Function: hold a gimbal's roll motor on a drone's vibration-isolated plate.

Datum: roll axis at the motor's mounting face; x left, y aft, z up, mm. The motor points forward.
- Motor: 42 diameter, four M3 on a 25 circle at 45°. Three leads for the parts it carries pass through its hollow shaft and leave aft through the centre, in a grommet for an 8 mm hole. Its own lead leaves at its underside, 7 ahead of the face.
- Isolated plate: 2 thick, underside at z = −23, M3 holes at x = ±13, y = 15 and 29. Within 24 of the centreline it is cut away ahead of y = 9.
- A rubber-sleeved stop post, 7 in diameter, takes an M3 screw at x = −30, z = 0 and points forward.
- Load: 0.95 kg, centred 110 ahead of the motor face, at up to 2.1 g.
- The camera must not visibly nod.
- 200 a year.

The motor's face is upright and the plate is level, so one bent angle joins them. The foot lies under the plate and the upright rises through the cut-away.

The overhung load is 0.95 × 9.81 × 2.1 × 0.11 = 2.2 N m. Across a 42 mm wide strip of 4 mm sheet that is about 19 MPa at the bend. Soft 5052-O, which yields at 65 MPa or more, takes it and bends without cracking at an inside radius of one thickness. The harder H32 would want 6 mm, and the bend would then run into the plate's edge at y = 9. Laser cutting makes every hole in the flat but the foot's front pair, and a single bend follows. That pair starts 5.3 mm from the bend, which would draw the holes out of round, so it is drilled last.

The upright is as wide as the motor, with 15 mm corners at the top. An ear on the right, 10 mm wide, carries the stop post, so the stop is located by the same piece as the motor. The centre hole is 8 mm for the grommet.

The foot runs back 35 mm, to put two pairs of screws 14 mm apart against the nodding moment.

Stiffness, not strength, sets the 4 mm. About 29 mm of the sheet bends between the motor's lower screws and the foot's front pair, by 2150 × 29 / (70 000 × 42 × 4³ / 12) = 0.0040 rad, or 0.23°, at full load. Hover already takes 1 g of the 2.1, so in a pull-up the camera dips by 0.23 × 1.1 / 2.1 = 0.12°. That is about 1/200 of the 25° that a 35 mm lens sees from top to bottom on an APS-C camera, too little to show as a nod. Sheet of 2.5 mm would be strong enough, at about 50 MPa, but would flex by 0.9° at full load and dip the picture by about 1/50 of its height, which shows.

The motor takes M3 × 8 screws, the stop post M3 × 10 and the foot M3 × 12. The grommet is one for 4 mm sheet.

The part in FreeCAD (millimetres):

```python
"""Roll mount. An angle whose foot lies under the floating plate and whose upright carries the roll motor.

x left, y aft, z up. The roll axis meets the motor's mounting face at (0, -91, 119), not at the origin.
"""

import math
import FreeCAD as App
import Part
from FreeCAD import Vector

SHEET = 2
FRAME_T = SHEET
M3_CLEAR = 3.4
FORE = Vector(0, -1, 0)
ARM_Z = 145
DECK_GAP = 26
LOWER_Z = ARM_Z - DECK_GAP / 2 - FRAME_T
MOTOR_D = 42
MOTOR_PCD = 25
HANGER_H = 18
HUNG_Z = LOWER_Z - HANGER_H - FRAME_T
DAMPER_H = 12
FLOAT_Z = HUNG_Z - DAMPER_H - FRAME_T
GIMBAL_Z = 119
ROLL_BASE_Y = -91
ROLL_BUFFER = (30, 180)
MOUNT_T, MOUNT_W, MOUNT_CORNER, MOUNT_TAIL, MOUNT_BOLTS, BUSH_D = 4, 42, 15, -56, [(13, -62), (13, -76)], 8  # thinner sheet would let the camera nod


def both_sides(points):
    return [(side * x, y) for side in (1, -1) for x, y in points]


def bolt_circle(diameter, count=4, start=45):
    return [(diameter / 2 * math.cos(a), diameter / 2 * math.sin(a)) for a in (math.radians(start + 360 * k / count) for k in range(count))]


def polar(radius, angle):
    return radius * math.cos(math.radians(angle)), radius * math.sin(math.radians(angle))


def edge_at(shape, point):
    """The edge whose middle is nearest to the point."""
    return min(shape.Edges, key=lambda e: e.CenterOfMass.distanceToPoint(point))


MOTOR_BOLTS = bolt_circle(MOTOR_PCD)
low, back, top = FLOAT_Z - MOUNT_T, ROLL_BASE_Y + MOUNT_T, FLOAT_Z + 2 * MOUNT_T


def mount_face():
    """The roll mount's upright about the roll axis, with an ear for the buffer."""
    height = MOTOR_D / 2 + GIMBAL_Z - FLOAT_Z - MOUNT_T
    head = GIMBAL_Z + MOTOR_D / 2
    face = Part.makeBox(MOUNT_W, MOUNT_T, height, Vector(-MOUNT_W / 2, ROLL_BASE_Y, head - height))
    corners = [edge_at(face, Vector(side * MOUNT_W / 2, back - MOUNT_T / 2, head)) for side in (1, -1)]
    face = face.makeFillet(MOUNT_CORNER, corners)

    x, z = polar(*ROLL_BUFFER)
    z += GIMBAL_Z
    inner = -MOUNT_W - x
    tip = Part.Arc(Vector(x, back, z + 5), Vector(x - 5, back, z), Vector(x, back, z - 5)).toShape()
    sides = Part.makePolygon([Vector(x, back, z - 5), Vector(inner, back, z - 5), Vector(inner, back, z + 5), Vector(x, back, z + 5)])
    ear = Part.Face(Part.Wire([tip] + sides.Edges)).extrude(FORE * MOUNT_T)
    face = face.fuse(ear).removeSplitter()

    holes = [Part.makeCylinder(BUSH_D / 2, MOUNT_T, Vector(0, back, GIMBAL_Z), FORE)]
    for x, z in MOTOR_BOLTS + [polar(*ROLL_BUFFER)]:
        holes.append(Part.makeCylinder(M3_CLEAR / 2, MOUNT_T, Vector(x, back, GIMBAL_Z + z), FORE))
    return face.cut(holes)


section = [(ROLL_BASE_Y, low), (MOUNT_TAIL, low), (MOUNT_TAIL, FLOAT_Z), (back, FLOAT_Z), (back, top), (ROLL_BASE_Y, top)]
outline = Part.makePolygon([Vector(-MOUNT_W / 2, y, z) for y, z in section + section[:1]])
mount = Part.Face(outline).extrude(Vector(MOUNT_W, 0, 0))
mount = mount.makeFillet(MOUNT_T, [edge_at(mount, Vector(0, back, FLOAT_Z))])
mount = mount.makeFillet(2 * MOUNT_T, [edge_at(mount, Vector(0, ROLL_BASE_Y, low))])
mount = mount.fuse(mount_face()).removeSplitter()
# the front pair is drilled after bending
mount = mount.cut([Part.makeCylinder(M3_CLEAR / 2, MOUNT_T, Vector(x, y, low)) for x, y in both_sides(MOUNT_BOLTS)])

result = mount
Part.show(result)
```
